- One ring closes each end of a servo motor's magnet rotor and gives metal to remove when the rotor is balanced.
- Shaft seat: 20.03 mm, steel, no key. In front, a 24 mm shaft collar stands 7 mm from the end of the magnets.
- Magnets: 35.1 mm over their crowns, on a 29 mm steel core; the ring covers their end faces.
- A fibre wrap, 35.15 mm inside, runs from the magnets onto the ring.
- Rotor: 1.1 kg, 6,000 rpm, up to 125 °C; residual unbalance about 4 g mm.
- The ring must not short the magnets' field.
- Needed: 12,000 a year.

A steel ring across the magnet ends would carry their field round the air gap, so the ring is brass. It drills cleanly and is dense enough for balancing: a hole 4 mm wide and 4 mm deep at 14.5 mm radius takes out about 0.43 g, or 6 g mm, and the drill clears the front collar by 0.5 mm.

Brass grows more than the steel shaft. Over 105 K the fit loses about 20 x 8.5e-6 x 105 = 0.018 mm. The bore is therefore reamed to 19.97 mm, which gives 0.06 mm of interference cold and leaves about 0.04 mm hot.

The outside is 35.1 mm, level with the magnet crowns, so the wrap runs on without a step. The 7 mm length fills the space up to the front collar. All four edges are chamfered by 0.5 mm. The ring is turned from hollow bar, which leaves little to bore.

The part in CadQuery (millimetres):

```python
"""Balancing ring."""

import cadquery as cq

LEAD_IN = 0.5
CORE_D = 29
CORE_BORE = 20
BOND = 0.05
MAGNET_T = 3
BALANCE_D, BALANCE_BORE, BALANCE_L = CORE_D + 2 * (BOND + MAGNET_T), CORE_BORE - 0.03, 7  # tighter, as brass grows more than the shaft

result = (
    cq.Workplane("XY")
    .circle(BALANCE_D / 2)
    .circle(BALANCE_BORE / 2)
    .extrude(BALANCE_L)
    .edges("%CIRCLE")
    .chamfer(LEAD_IN)
)
```
